A small indoor drone shows coloured light through an opening in its top deck. This part closes the opening and spreads the light of the LEDs below, so that a class sees a glow and not points.

Datum: the deck's top face and the opening's centre; y runs toward the tail.
- Opening: 27.0 x 51.0 mm, a superellipse of power 1.9, long along y, in a deck 0.85 mm thick.
- Four ledges level with the deck's underside reach 1.4 mm into the opening: one on each long side at y = -11.7, and one at each end.
- Two cross ribs below the deck, 1 mm wide, reach as far into the opening at y = +5.9, one on each long side; their tops are level with the ledges.
- Four upright walls, 3.2 mm wide, hang at the opening's edge, at y = -7.9 and +13.8 on both sides. Their lower edges are 6.05 mm below the datum.
- Stay within 4 mm above the datum and 8 mm below it; a battery slides past underneath.
- A finger presses down with 10 N.
- Fitted once, from above, without tools.
- 50,000 a year.

The part has to scatter light, take a finger and fit by a push. Diffusing PC does all three, and injection moulding forms the crown and its fastening in one shot.

The outline is 26.6 x 50.6 mm, which leaves 0.2 mm all round. The wall is 1.1 mm. The crown stands 3.15 mm above the deck, and its foot lies on the four ledges and the two ribs, so the 10 N goes straight into the deck. A 0.3 mm lead-in at the foot helps it into the opening.

Four hooks, 2.4 mm wide and about 1.1 mm thick, run down inside the hanging walls and catch about 0.4 mm under their lower edges. Going in, each bends 0.44 mm over a length of 5.35 mm: strain = 1.5 · 1.07 · 0.44 / 5.35² = 2.5 %. PC stands that for a single fitting. The hooks end 7.5 mm below the deck's top, clear of the battery.

The model, in build123d:

```python
"""Dome. Milky light dome; it lies on the ledges and ribs in the deck's opening, and four hooks snap 0.4 under the hanging walls.
The deck's top face is at z = 30.3 here, and the opening's centre at y = 0.7."""

import math
from build123d import *

WALL = 0.85
DECK_Z = 30.3
CEILING_Z = DECK_Z - WALL
DOME_A = 13.3
DOME_B = 25.3
DOME_Y = 0.7
DOME_POWER = 1.9
DOME_WALL = 1.1
DOME_RISE = 3
DOME_LEAD_IN = 0.3
HOOK_YS, HOOK_W, HOOK_T, HOOK_BARB, HOOK_Z, HOOK_TIP_Z = (-7.2, 14.5), 2.4, 1.05, 0.65, 24.2, 22.8


def oval(grow, z, share=1):
    """The dome's outline, grown all round and scaled."""
    wave = lambda v: math.copysign(abs(v) ** (2 / DOME_POWER), v)
    turns = [k * math.pi / 12 for k in range(24)]
    points = [(share * (DOME_A + grow) * wave(math.cos(t)), DOME_Y + share * (DOME_B + grow) * wave(math.sin(t)), z) for t in turns]
    return Wire([Edge.make_spline(points, periodic=True, parameters=list(range(25)))])


def dome_edge(y, side):
    """An upright plane at the dome's edge, square to it: outward, and up."""
    u = (y - DOME_Y) / DOME_B
    v = (1 - abs(u) ** DOME_POWER) ** (1 / DOME_POWER)
    out = Vector(side * v ** (DOME_POWER - 1) / DOME_A, math.copysign(abs(u) ** (DOME_POWER - 1), u) / DOME_B)
    return Plane((side * DOME_A * v, y, 0), x_dir=out, z_dir=out.cross(Vector(0, 0, 1)))


def blade(plane, points, w, draft=0.6):
    """A profile of (outward, height) in an upright plane, w wide at its lowest point and widening upward."""
    low = min(z for _, z in points)
    half = lambda z: w / 2 + (z - low) * math.tan(math.radians(draft))
    return Solid.make_loft([Wire.make_polygon([plane.from_local_coords((u, z, side * half(z))) for u, z in points]) for side in (1, -1)], ruled=True)


HOOKS = [dome_edge(y, side) for y in HOOK_YS for side in (1, -1)]


def dome_cap(depth):
    """The dome's crown and skirt, or the surface that far under its skin."""
    rim_z, foot_z = DECK_Z + 0.15 - 0.8 * depth, CEILING_Z - depth
    rise = DECK_Z + 0.15 + DOME_RISE - depth - rim_z
    rings = [oval(-depth, rim_z + rise * (1 - share ** 2.6), share) for share in (1, 0.93, 0.82, 0.66, 0.48, 0.3, 0.14, 0.05)]
    skirt = [oval(-depth, foot_z)] if depth else [oval(0, foot_z + DOME_LEAD_IN), oval(-DOME_LEAD_IN, foot_z)]
    return Solid.make_loft(rings).fuse(Solid.make_loft([rings[0], *skirt], ruled=True))


hook = [(0.05 - HOOK_T, HOOK_TIP_Z), (-0.2, HOOK_TIP_Z), (HOOK_BARB, HOOK_Z - 0.2), (HOOK_BARB, HOOK_Z), (0.07, HOOK_Z), (0.02, CEILING_Z + DOME_LEAD_IN + 0.05), (-HOOK_T, CEILING_Z + DOME_LEAD_IN + 0.05)]
with BuildPart() as part:
    add(dome_cap(0))
    add(dome_cap(DOME_WALL), mode=Mode.SUBTRACT)
    add([blade(at, hook, HOOK_W) for at in HOOKS])

result = part.part
```
